A roller outfeed takes full cartons away from a packing cell. This is its right side member, which also encloses the drive chain. Inward is measured from its outer face, y from the middle roller, heights from the floor.

- Eleven roller axles tapped M8, at 114.3 pitch, 525 high.
- Chain: 13 to 29 inward, between 460 and 560 high. The roller bodies begin 40 inward.
- Idler axle, M8: 509.9 high, adjustable from y -680.4 to -658.4.
- Stand screws M8: 450 high, y ±474.4 and ±566.4.
- Guide clamps M8: 509.9 high, y -514.4, -57.2 and 497.2.
- Chain guide and upper cover, above the chain: M5, 21 inward, y -700, -575, -325, -75, 175, 425 and 615.
- Lower cover: M5 nuts, 16 inward, y 0 and ±560.
- Load: 460 N, spread, on stands 1041 apart.
- Wiped down. 40 a year.

One bent sheet can be both the beam and half of the chain's case. I use 3.04 mm stainless 304, which stands wiping without a coating. The web is 156 high. Even alone it has 12,300 mm³, and 460 x 1041 / 8 = 60 N m gives about 5 MPa.

The upper flange sits at 576, above the chain, and reaches 33 inward. That covers the chain's full width and stops 7 short of the roller bodies. The lower flange is 25 wide and takes pressed-in nuts for the lower cover.

The sheet is 1383 long. It runs 100 further at the idler end than at the other, so the case encloses the idler too. The idler's axle has a slot with 22 of travel.

All holes are laser cut in the flat, so the roller pitch doesn't depend on marking out. Two bends finish the part.

The part in build123d (millimetres):

```python
"""Roller channel."""

import math
from collections import namedtuple
from build123d import *

X, Y, Z = Vector(1, 0, 0), Vector(0, 1, 0), Vector(0, 0, 1)
SIDES = (-1, 1)
CLEARANCE = {3: 3.4, 4: 4.5, 5: 5.5, 6: 6.6, 8: 9, 10: 11, 12: 13.5, 16: 17.5}
CLINCH_D = 6.4
DEPTH = 1600
LEG = 50.8
DRUM_D, BELT_T = 76.2, 2
Belt = namedtuple("Belt", "name x top width tail head")  # tail, head: y of the idle and of the driven drum
CARTON = Belt("Carton", 240, 550, 450, 1400, -660)
LANE_Z = CARTON.top - BELT_T - DRUM_D / 2
HEAD_HOLE = 46
ROLLER_D = 50
ROLLER_PITCH = 114.3
ROLLER_COUNT = 11
ROLLER_Z = CARTON.top - ROLLER_D / 2
ROLLER_Y = [CARTON.head - ROLLER_PITCH * (k + 1) for k in range(ROLLER_COUNT)]
OUTFEED_Y = (ROLLER_Y[0] + ROLLER_Y[-1]) / 2
CHANNEL_T, CHANNEL_Z, CHANNEL_FOOT = 3.04, (420, 564), 25
CASE_FLANGE = 33
CASE_TOP = 576
CHANNEL_LENGTH = ROLLER_Y[0] - ROLLER_Y[-1] + 140
CASE_Y = (-CHANNEL_LENGTH / 2 - 100, CHANNEL_LENGTH / 2)
STAND_Y = (-(DEPTH + LEG) / 2, 2 * OUTFEED_Y + (DEPTH + LEG) / 2)
STAND_SCREW_Z = 450
DRUM_TEETH = 22
CHAIN_PITCH, CHAIN_LINKS, IDLER_TRAVEL = 12.7, 234, (-20, 2)  # the idler takes up three links
IDLER_Y = CARTON.head - CHAIN_PITCH * (CHAIN_LINKS - DRUM_TEETH) / 2
CHAIN_GUIDE_X = -21
CHAIN_GUIDE_SCREWS = (-575, -75, 425)
CHAIN_GUARD_SCREWS = (-560, 0, 560)
GUARD_SCREWS = (-700, -325, 175, 615)
OUTFEED_RODS = [k * ROLLER_PITCH for k in (-4.5, -0.5, 4.35)]
Bore = namedtuple("Bore", "at along d depth blind tap tap_depth pitch ream sink", defaults=(False, 0, 0, 0, False, 0))


def drilled(at, along, d, depth, **more):
    return Bore(Vector(at), Vector(along), d, depth, **more)


def drill(holes):
    """Cuts a list of holes into the open part; threads are plain, at the major diameter."""
    tools = []
    for hole in holes:
        r, start = hole.d / 2, Plane(hole.at, z_dir=hole.along)
        rim = [(hole.tap / 2, 0), (hole.tap / 2, hole.tap_depth)] if hole.tap else [(r, 0)]
        if hole.sink:
            rim = [(hole.sink / 2, 0), (r, hole.sink / 2 - r)]
        if hole.tap and hole.blind:
            rim += [(r, hole.tap_depth)]
        if hole.blind or not hole.tap:
            rim += [(r, hole.depth)]
        tip = hole.depth + hole.blind * r / math.tan(math.radians(59))
        section = Face(Wire.make_polygon([(a, 0, b) for a, b in [(0, 0), *rim, (0, tip)]]))
        tools.append(start * Solid.revolve(section, 360, Axis.Z))
    if tools:
        add(tools, mode=Mode.SUBTRACT)


def bent_section(plane, corners, t, r):
    """The section of bent sheet: corners run along one face, and the metal lies to their left."""
    points = [Vector(p) for p in corners]
    ways = [(b - a).normalized() for a, b in zip(points, points[1:])]
    lefts = [Z.cross(w) for w in ways]
    inner = [p + (a + b) * (t / (1 + a.dot(b))) for p, a, b in zip(points, [lefts[0], *lefts], [*lefts, lefts[-1]])]
    with BuildSketch(plane) as section:
        with BuildLine():
            Polyline(*points, *inner[::-1], close=True)
        make_face()
        for p, q, a, b in zip(points[1:], inner[1:], ways, ways[1:]):
            outside, inside = (p, q) if a.cross(b).Z > 0 else (q, p)
            fillet(section.vertices().sort_by_distance(inside)[0], r)
            fillet(section.vertices().sort_by_distance(outside)[0], r + t)
    return section.sketch


def pair(middles, half):
    return [y + s * half for y in middles for s in SIDES]


CHANNEL_AXLES = [(y - OUTFEED_Y, ROLLER_Z) for y in ROLLER_Y]
STAND_BOLTS = [(y - OUTFEED_Y, STAND_SCREW_Z) for y in pair(STAND_Y, HEAD_HOLE)]
CHAIN_GUARD_NUTS = [drilled((-16, y, CHANNEL_Z[0]), Z, CLINCH_D, CHANNEL_T) for y in CHAIN_GUARD_SCREWS]


def channel(side, top, flange, span):
    """The bent section with the holes for rollers, stands and guide clamps, in the open part."""
    low = CHANNEL_Z[0]
    extrude(bent_section(Plane.XZ.offset(-span[0]), [(-CHANNEL_FOOT, low), (0, low), (0, top), (-flange, top)], CHANNEL_T, 4), span[1] - span[0], dir=Y)
    drill([drilled((0, y, z), -X, CLEARANCE[8], CHANNEL_T) for y, z in CHANNEL_AXLES + STAND_BOLTS + [(side * y, LANE_Z) for y in OUTFEED_RODS]])


with BuildPart() as right:
    channel(1, CASE_TOP, CASE_FLANGE, CASE_Y)
    with BuildSketch(Plane.YZ):
        with Locations((IDLER_Y - OUTFEED_Y + sum(IDLER_TRAVEL) / 2, LANE_Z)):
            SlotCenterToCenter(IDLER_TRAVEL[1] - IDLER_TRAVEL[0], CLEARANCE[8])
    extrude(amount=-CHANNEL_T, mode=Mode.SUBTRACT)
    drill(CHAIN_GUARD_NUTS + [drilled((CHAIN_GUIDE_X, y, CASE_TOP), -Z, CLEARANCE[5], CHANNEL_T) for y in CHAIN_GUIDE_SCREWS + GUARD_SCREWS])

result = right.part
```
